Each side of a six-wheeled toy rover stands on one fixed frame that carries two idle wheels and passes outside a driven one. This is the left frame.

Datum: x outward from the rover's middle, y rearward from the driven axle, z from the floor.

- Body socket: 4.28 mm square, centred at y −2.5, z 34.3, mouth at x 28.5. Crush ribs narrow it to 4.14 mm from x 26.4 to 25.5. It ends at x 19, 4.35 mm wide, with an edge to catch on; the room behind is free to x 16.
- Wheels: 29 mm in diameter, 12 mm wide.
- Idle wheels: axes at z 14.85, y −48 (inner face x 30) and y 47.5 (inner face x 26.5). Their hubs, bored 4.25 mm, run from 1.5 to 10 mm outward of that face; the wheels go on from the rover's middle.
- Driven wheel: axis y 0, z 14.5, inner face x 26.5. Its hub ends at x 36.5 in a 4.25 mm recess, 3 mm deep. The wheel can float 0.2 mm outward with its axle. Nothing may rub.
- Load: 0.7 N on one wheel, half of a 143 g rover, plus children's handling.
- A child fits it without tools.

One ABS moulding replaces an assembly of beams and pivots; the round bosses at the branches only look like joints. The bars are 3.6 mm high and 5 mm deep, with a 1.2 mm groove from inside that keeps their walls even.

The struts have to pass the wheels. At the middle and rear wheels their inner face steps out to x 39.8, which is 1.3 mm outside the rim, then back to 37.3 near the hub.

The plug is 4.2 mm square, so the socket's ribs grip it. It is split, and two ramped barbs catch behind the socket's inner edge, so a firm pull frees it. Idle wheels snap over 4 mm split pins with 0.4 mm of end play. At the driven wheel a 3 mm stub stands clear in the recess. The boss that bears the stub starts at x 37. At x 36.7, where the rear wheel's boss starts, it would touch the hub's end when the axle floats outward; at x 37 it leaves 0.3 mm.

The mould draws across the rover, with slides at the plug and the wheel pins. I estimate that the frame begins to yield at about 5 N a wheel. That covers the rover's weight but not a child leaning on it, and needs a test.

The model, in FreeCAD:

```python
"""Left leg frame."""

import FreeCAD as App
import Part
from FreeCAD import Vector
from math import cos, hypot, pi, radians, sin, tan

DRAFT = 0.7
WALL = 1.5
PLAY = 0.25
LEAD = 0.3
BARB = 0.35
PEG_PLAY = 0.15
WHEEL_D = 29
HUB_L = 10
IDLE_HUB_SET = 1.5
AXLE_Z = WHEEL_D / 2
IDLER_Z = AXLE_Z + 0.35  # on a level floor the driven pair stands lowest and carries the rover
FRONT_Y, REAR_Y = -48, 47.5
WHEEL_X, FRONT_OUT = 26.5, 3.5  # inner faces; the front pair stands further out
STUB_D, STUB_SLOT, BARB_L, GUARD_D, GUARD_L = 4, 1.4, 2.2, 3, 2.4
DECK_Z = 56
PLUG_Y, PLUG_Z, ARM_X, ARM_W = -2.5, 34.3, 28.5, 6.4  # the leg's arm is flush with its socket
PLUG_W, PLUG_SEAT, PLUG_SLIT, SOCKET_END, PLUG_END = 4.2, 3, 1.4, 19, 17.2  # the leg's split plug
BAR_H, BAR_W = 3.6, 5
GROOVE_W, GROOVE_DEPTH = 1.2, 3.4  # the bars are cored from inside
BEAM_Z, BEAM_X, STRUT_X, ANKLE_X = 35.2, 35.5, 39.8, 37.3
ROCKER, BOGIE = (-31.3, BEAM_Z), (23.3, 26.8)
BEAM_KNEE, REAR_KNEE = (15.5, BEAM_Z), (35.5, BOGIE[1])
ROCKER_X, ROCKER_CRANK, STRUT_CRANKS, REAR_CRANKS = 37.9, (11.3, 15.2), (6, 11.5, 16.7, 21.3), (4.7, 10.2, 7.7, 12.3)  # along the bars
JOINT_D, JOINT_X, JOINT_NUB_D, JOINT_NUB_H = 8.4, (34.8, 42), 4.6, 1.3
ANKLE_D, ANKLE_BOSS_X, ARM_END = 5.2, (WHEEL_X + HUB_L + 0.2, 42.5), 42.5
DRIVEN_SET = 0.3  # the driven wheel's boss starts further out, as that wheel floats 0.2 outward with its axle


def both_sides(half):
    return [*half, *[(-x, y) for x, y in reversed(half)]]


def about(middle, width):
    return middle - width / 2, middle + width / 2


def rounded_rectangle(x, ys, zs, r):
    """A wire across the x axis, with its corners rounded."""
    (y1, y2), (z1, z2) = ys, zs
    centres = [(y2 - r, z2 - r), (y1 + r, z2 - r), (y1 + r, z1 + r), (y2 - r, z1 + r)]
    arcs = []
    for k, (y, z) in enumerate(centres):
        angles = [radians(90 * k + turn) for turn in (0, 45, 90)]
        arcs.append([Vector(x, y + r * cos(a), z + r * sin(a)) for a in angles])
    edges = []
    for arc, following in zip(arcs, arcs[1:] + arcs[:1]):
        edges.append(Part.Arc(*arc).toShape())
        edges.append(Part.LineSegment(arc[2], following[0]).toShape())
    return Part.Wire(edges)


def block(ys, zs, span, r=0, draft=DRAFT):
    """A block along x from span[0] to span[1]; it narrows on the way by the draft."""
    inset = abs(span[1] - span[0]) * tan(radians(draft))
    (y1, y2), (z1, z2) = sorted(ys), sorted(zs)
    if r:
        start = rounded_rectangle(span[0], (y1, y2), (z1, z2), r)
        end = rounded_rectangle(span[1], (y1 + inset, y2 - inset), (z1 + inset, z2 - inset), r - inset)
        return Part.makeLoft([start, end], True, True)
    (x1, in1), (x2, in2) = sorted([(span[0], 0), (span[1], inset)])
    wedge = Part.makeWedge(z1 + in1, x1, y1 + in1, y1 + in2, z1 + in2,
                           z2 - in1, x2, y2 - in1, y2 - in2, z2 - in2)
    return wedge.rotated(Vector(0, 0, 0), Vector(1, 1, 1), -120)  # the wedge's y, z, x become x, y, z


def turned(profile, at=(0, 0)):
    """Revolves points (radius, x) about the line along x through at (y, z)."""
    y, z = at
    points = [Vector(x, y + r, z) for r, x in profile]
    face = Part.Face(Part.makePolygon(points + points[:1]))
    return face.revolve(Vector(0, y, z), Vector(1, 0, 0), 360)


def boss(d, span, at=(0, 0), draft=DRAFT, lead=0):
    """A round boss, peg or hole of diameter d at span[0], with a lead-in chamfer at its end."""
    start, end = span
    r = d / 2 - abs(end - start) * tan(radians(draft))
    tip = [(r, end - lead * (1 if end > start else -1)), (r - lead, end)] if lead else [(r, end)]
    return turned([(0, start), (d / 2, start), *tip, (0, end)], at)


def split_pin(d, play, neck, barb_l, slit, slit_from, flats):
    """A split pin along -x. Its barbs, on the y axis, catch behind a hole of d + play."""
    r, barb = d / 2, (d + play) / 2 + BARB
    pin = turned([(0, 0), (r, 0), (r, -neck), (barb, -neck), (barb, -neck - 0.4), (r - 0.3, -neck - barb_l), (0, -neck - barb_l)])
    for side in (1, -1):
        pin = pin.cut(block(about(0, 2 * d), (side * flats / 2, side * d), (-neck, -neck - barb_l), draft=0))
    return pin.cut(block(about(0, slit), about(0, 2 * d), (slit_from, -neck - barb_l), draft=0))


def along(start, end, cranks, xs):
    """Points (x, y, z) of a bar's inner face. Between each pair of distances in cranks it steps to the next of xs."""
    length = hypot(end[0] - start[0], end[1] - start[1])
    return [(xs[k // 2], *(a + (b - a) * s / length for a, b in zip(start, end))) for k, s in enumerate([0, *cranks, length])]


STRUT_XS = (BEAM_X, STRUT_X, ANKLE_X)
LEG_BARS = [
    along(ROCKER, (FRONT_Y, IDLER_Z), STRUT_CRANKS, [x + FRONT_OUT for x in STRUT_XS]),
    along(ROCKER, BEAM_KNEE, ROCKER_CRANK, (ROCKER_X, BEAM_X)) + [(BEAM_X, *BOGIE)],
    along(BOGIE, (0, AXLE_Z), STRUT_CRANKS, STRUT_XS),
    along(BOGIE, REAR_KNEE, REAR_CRANKS[:2], STRUT_XS) + along(REAR_KNEE, (REAR_Y, IDLER_Z), REAR_CRANKS[2:], STRUT_XS[1:])[1:],
]
LEG_JOINTS = [(ROCKER, FRONT_OUT), (BOGIE, 0)]
LEG_ANKLES = [((FRONT_Y, IDLER_Z), FRONT_OUT), ((0, AXLE_Z), 0), ((REAR_Y, IDLER_Z), 0)]


def bar(points, section):
    """Lofts a section (across, along x) through the points. It is mitred where the bar turns, and cranks in an S where x changes."""
    flat = [Vector(0, y, z) for _, y, z in points]
    ways = [(b - a).normalize() for a, b in zip(flat, flat[1:])]
    wires = []
    for point, before, after in zip(points, ways[:1] + ways, ways + ways[-1:]):
        mitre = (before + after).normalize()
        across = Vector(1, 0, 0).cross(mitre) * (1 / mitre.dot(after))
        corners = [Vector(*point) + across * u + Vector(x, 0, 0) for u, x in section]
        wires.append(Part.makePolygon(corners + corners[:1]))
    lengths = []
    for first, last, a, b in zip(wires, wires[1:], points, points[1:]):
        between = []
        if a[0] != b[0]:
            for k in range(1, 8):
                t = k / 8
                ease = Vector((b[0] - a[0]) * (1 - cos(pi * t)) / 2, (b[1] - a[1]) * t, (b[2] - a[2]) * t)
                between.append(first.translated(ease))
        lengths.append(Part.makeLoft([first, *between, last], True, not between, False, 8))
    return lengths[0].fuse(lengths[1:])


def make_left_leg():
    half, top = BAR_H / 2, BAR_H / 2 - 0.1
    section = both_sides([(half, 0), (top, BAR_W - 0.4), (top - 0.4, BAR_W)])
    leg = bar(LEG_BARS[0], section)
    for points in LEG_BARS[1:]:
        leg = leg.fuse(bar(points, section))
    # mock rocker and bogie pivots
    for at, out in LEG_JOINTS:
        inner, outer = (x + out for x in JOINT_X)
        leg = leg.fuse(boss(JOINT_D, (inner, outer), at, lead=0.4))
        leg = leg.fuse(boss(JOINT_NUB_D, (outer, outer + JOINT_NUB_H), at, lead=LEAD))
        leg = leg.cut(boss(JOINT_D - 2.4, (inner - 1, outer - WALL), at))
        leg = leg.cut(boss(2.4, (outer + JOINT_NUB_H, outer), at))
    groove = both_sides([(GROOVE_W / 2 + 0.08, -1.2), (GROOVE_W / 2 - 0.04, GROOVE_DEPTH)])
    for points in LEG_BARS:  # the grooves run open into the pivots' pockets
        leg = leg.cut(bar(points, groove))
    # arm, and its split plug; the barbs' ramps let go at a firm pull
    parting = BEAM_X + 0.3
    for end in (ARM_X, BEAM_X + BAR_W + LEAD):
        leg = leg.fuse(block(about(PLUG_Y, ARM_W), about(PLUG_Z, ARM_W), (parting, end), 0.6))
    # its rounded end stands over the beam
    arm_end = block(about(PLUG_Y, ARM_W), (BEAM_Z - BAR_H / 2 + 0.2, PLUG_Z + ARM_W / 2), (parting, ARM_END), 0.6)
    rounded = Part.makeBox(ARM_END - ARM_X, ARM_W, DECK_Z, Vector(ARM_X, PLUG_Y - ARM_W / 2, 0))
    rounded = rounded.makeFillet(1.5, [e for e in rounded.Edges if e.BoundBox.ZLength > DECK_Z / 2])
    leg = leg.fuse(arm_end.common(rounded))
    leg = leg.fuse(block(about(PLUG_Y, PLUG_W), about(PLUG_Z, PLUG_W), (ARM_X, ARM_X - PLUG_SEAT), draft=0))
    leg = leg.fuse(block(about(PLUG_Y, PLUG_W), about(PLUG_Z, PLUG_W), (ARM_X - PLUG_SEAT, PLUG_END)))
    edge = (PLUG_W + PEG_PLAY) / 2
    barb_w = PLUG_W - 0.6
    for side in (1, -1):
        barb = [(SOCKET_END + 0.25, edge - 0.3), (SOCKET_END - 0.05 - BARB, edge + BARB), (SOCKET_END - 0.7, edge + BARB), (PLUG_END, edge - 0.3)]
        corners = [Vector(x, PLUG_Y - barb_w / 2, PLUG_Z + side * z) for x, z in barb]
        face = Part.Face(Part.makePolygon(corners + corners[:1]))
        leg = leg.fuse(face.extrude(Vector(0, barb_w, 0)))
    leg = leg.cut(block(about(PLUG_Y, ARM_W), about(PLUG_Z, PLUG_SLIT + 0.2), (PLUG_END, ARM_X - PLUG_SEAT - 0.5)))
    leg = leg.cut(boss(2.3, (PLUG_END, BEAM_X + BAR_W - 0.9), (PLUG_Y, PLUG_Z), 0.5))  # cored
    # wheel bosses: snap pins at the ends, and a stub that stands clear in the driven wheel's hub
    for at, out in LEG_ANKLES:
        inner, outer = (x + out for x in ANKLE_BOSS_X)
        if not at[0]:
            inner += DRIVEN_SET
        leg = leg.fuse(boss(ANKLE_D, (inner, outer), at, lead=0.4))
        leg = leg.cut(boss(2.6, (outer, inner + 1.5), at))
        if at[0]:
            stub = split_pin(STUB_D, PLAY, HUB_L - IDLE_HUB_SET + 0.4, BARB_L, STUB_SLOT, -0.8, 2.6)
            leg = leg.fuse(stub.translated(Vector(inner, *at)))
        else:
            leg = leg.fuse(boss(GUARD_D, (inner, inner - GUARD_L), at, 0, LEAD))
    return leg.removeSplitter()


result = make_left_leg()
Part.show(result)
```
